A balance pan hangs by this piece from two upturned knife edges along y at z = 0, |y| = 30 to 38.8 mm, through two agate bearings (10 × 5 × 5 mm, 120° V 1.5 mm deep), each with a 15 × 18 × 0.46 mm stop plate outside it and a sheet cover 19 mm wide inside, staked on. The beam's head fills |y| < 27 mm down to z = −12 and tilts 2.5°; under it, at z = −17, sits the pan's cup, with a 20 mm foot, two lugs 4 mm wide and 2 mm deep, and one M5 screw, while lower down the piece passes a 20 mm hole in a deck at z = −45.5 and meets a check rod, 6 × 0.76 mm, on a 1 mm wire pin at z = −90. The pan carries 25.6 N up to 40 mm off the axis, so the rod pushes sideways with 11.4 N; 20,000 are needed a year for dusty classrooms.

Two bearing seats, a cup seat and a pin joint must keep their places on one piece that reaches round the beam's head. Die-cast zinc gives the fine detail of the seats; slides core them from outside.

Two forks, 18.9 mm wide to suit the covers, stand outside the head and are joined under it by a 6 mm web. Each has a 6.5 mm slot for the knife, a pocket for the agate, a seat for the plate and a small hole into which the cover is staked. Grooves in the cup's seat take its lugs, so the cup cannot turn on its single screw.

The stem is 8 mm thick. Where the screw hole ends, 58 mm above the rod, the stress is 11.4 × 58/50 mm³ = 13 MPa. A 22 mm collar covers the deck's hole from above. The tail is slotted 1.5 mm wide for the rod and drilled 1.05 mm for its pin.

CAD program (CadQuery, mm):

```python
"""Carrier."""

import math

import cadquery as cq

DROP = 90  # knife line to check rod
DRAFT = 1
KNIFE_ROD = 6.35
AGATE = (10, 5, 5)
AGATE_V = 1.5
SHIM_T = 0.38  # none in this piece; under the bearings of the fixed post that carries the beam, where the V opens upward; picked in steps of 0.02 at the corner-load test, before the post's covers go on, until post and carrier have the same DROP
FORK_W, FORK_Y, FORK_H, FORK_SLOT = 18.9, (31, 39.5), 29, 6.5
CARRIER_TOP = 8.5
PLATE, PLATE_T = (15, 18), 0.46
YOKE_T, YOKE_TOP = 6, -17
TAIL_D, TAIL_SLOT, TAIL_END = 8, 1.5, 5
PIN_HOLE = 1.05
COLLAR_D, COLLAR_Z = 22, -38.5
ROD_W = 6
DIMPLE_Z, DIMPLE_D, DIMPLE_H = -25.3, 1.2, 0.8  # punched into the fork's hole once the cover is on
CUP_NECK = 20
LUG_X = (5.8, 9.3)
LUG_W = 4
PIN_AT = (0, 0, -DROP)


def turned(points):
    """A solid of revolution about z from (radius, z) corners."""
    return cq.Workplane("XZ").polyline(points).close().revolve(360, (0, 0, 0), (0, 1, 0))


def block(x, y, z):
    """A block between limits."""
    return cq.Workplane("XY").box(x[1] - x[0], y[1] - y[0], z[1] - z[0], centered=False).translate((x[0], y[0], z[0]))


def outline(points, radius):
    """A polygon that faces +z, with rounded corners."""
    return cq.Sketch().polygon(points + points[:1]).vertices().fillet(radius)


def pocket(x, z, y, width, height, depth, draft, radius=0):
    """A core centred on (x, z), with its floor at y and drafted wider toward +y."""
    grow = depth * math.tan(math.radians(draft))
    mouth = cq.Sketch().rect(width + 2 * grow, height + 2 * grow)
    if radius:
        mouth = mouth.vertices().fillet(radius + grow)
    return cq.Workplane("XZ", origin=(x, y + depth, z)).placeSketch(mouth).extrude(depth, taper=draft)


def fork_recesses(top, way):
    """What is cored from outside into the +y fork: knife slot, bearing seat, plate seat, two pockets and the dimple's hole. way: 1 where the V opens upward."""
    back = AGATE_V - AGATE[2] - SHIM_T * (way > 0) + 0.02
    floor = back if way > 0 else -KNIFE_ROD / 2 - 0.6
    plate_y = FORK_Y[1] - PLATE_T - 0.04
    steel = pocket(0, (floor + top + 1) / 2, FORK_Y[0] - 0.5, FORK_SLOT, top + 1 - floor, 10, DRAFT)
    steel = steel.union(
        pocket(0, way * (back + AGATE_V + 0.3) / 2, plate_y - AGATE[1] - 0.2, AGATE[0] + 0.15, AGATE_V + 0.3 - back, 7, 0.5)
    )
    steel = steel.union(
        block((-PLATE[0] / 2 - 0.15, PLATE[0] / 2 + 0.15), (plate_y, FORK_Y[1] + 1), (top - PLATE[1] - 0.2, top + 1))
    )
    height = floor - 5 - top + FORK_H
    for x in (-4.6, 4.6):
        steel = steel.union(pocket(x, floor - 2.5 - height / 2, FORK_Y[0] + 3, 4, height, 7, 3, radius=1))
    dimple = cq.Solid.makeCone(
        DIMPLE_D / 2 + DIMPLE_H,
        DIMPLE_D / 2 + DIMPLE_H + 0.15,
        2.2,
        cq.Vector(0, FORK_Y[1] - 1.2, top + DIMPLE_Z),
        cq.Vector(0, 1, 0),
    )
    return steel.union(cq.Workplane(obj=dimple))


def yoke(top, way, root):
    """Two forks on a web that runs down to root, with the slotted tail that takes the check rod."""
    forks = (
        cq.Workplane("YZ", origin=(0, sum(FORK_Y) / 2, top - FORK_H / 2))
        .placeSketch(cq.Sketch().rect(FORK_Y[1] - FORK_Y[0], FORK_H).vertices().fillet(1))
        .extrude(FORK_W / 2, taper=DRAFT)
        .faces(">X")
        .edges()
        .fillet(0.7)
        .mirror("YZ", union=True)
        .cut(fork_recesses(top, way))
        .mirror("XZ", union=True)
    )
    half = [(root[0], root[1]), (root[0] + 3, YOKE_TOP - 8), (FORK_Y[0] + 5, top - FORK_H + 0.5), (FORK_Y[0] + 5, YOKE_TOP + 5), (FORK_Y[0] - 1, YOKE_TOP + 5), (FORK_Y[0] - 3, YOKE_TOP - 1)]
    web = (
        cq.Workplane("YZ")
        .placeSketch(outline(half + [(-y, z) for y, z in reversed(half)], 1.5))
        .extrude(YOKE_T / 2, taper=2)
        .mirror("YZ", union=True)
    )
    end = -DROP - TAIL_END
    tail = turned([(0, end), (TAIL_D / 2 - 0.6, end + 0.05), (TAIL_D / 2, end + 0.7), (TAIL_D / 2, root[1] + 1), (0, root[1] + 1)])
    length = 2 * (TAIL_END + ROD_W / 2 + 2)
    grow = TAIL_D * math.tan(math.radians(2))
    slot = (
        cq.Workplane("YZ", origin=(0, 0, end))
        .slot2D(length, TAIL_SLOT, 90)
        .workplane(offset=TAIL_D)
        .slot2D(length + 2 * grow, TAIL_SLOT + 2 * grow, 90)
        .loft(ruled=True)
        .mirror("YZ", union=True)
    )
    return forks.union(web).union(tail).cut(slot)


def cup_core():
    return turned([(0, YOKE_TOP + 1), (1.9, YOKE_TOP + 1), (1.4, YOKE_TOP - 12), (0, YOKE_TOP - 12)])


def carrier_casting():
    neck = turned([(0, YOKE_TOP), (CUP_NECK / 2, YOKE_TOP), (CUP_NECK / 2, YOKE_TOP - 3), (5.2, YOKE_TOP - 4), (5.2, YOKE_TOP - 13), (3, YOKE_TOP - 17), (0, YOKE_TOP - 17)])
    collar = turned([(0, COLLAR_Z + 1.6), (COLLAR_D / 2, COLLAR_Z + 1.1), (COLLAR_D / 2, COLLAR_Z - 1.1), (0, COLLAR_Z - 1.6)])
    depth = CUP_NECK / 2
    grow = depth * math.tan(math.radians(2))
    lug_slot = (
        cq.Workplane("YZ", origin=(-(LUG_X[0] - 0.2 + depth), 0, YOKE_TOP))
        .rect(LUG_W + 0.2 + 2 * grow, 10 + 2 * grow)
        .extrude(depth, taper=2)
    )
    return (
        yoke(CARRIER_TOP, -1, (3, YOKE_TOP - 14))
        .union(neck)
        .union(collar)
        .cut(cup_core())
        .cut(lug_slot)
        .cut(lug_slot.mirror("YZ"))
    )


carrier = (
    carrier_casting()
    .cut(cq.Workplane("XZ", origin=PIN_AT).circle(PIN_HOLE / 2).extrude(TAIL_D, both=True))
    .cut(cq.Workplane("XY", origin=(0, 0, YOKE_TOP)).circle(2.5).extrude(-12))
    .cut(cq.Workplane("XY", origin=(0, 0, YOKE_TOP)).circle(2.1).extrude(-15))
)

result = carrier
```
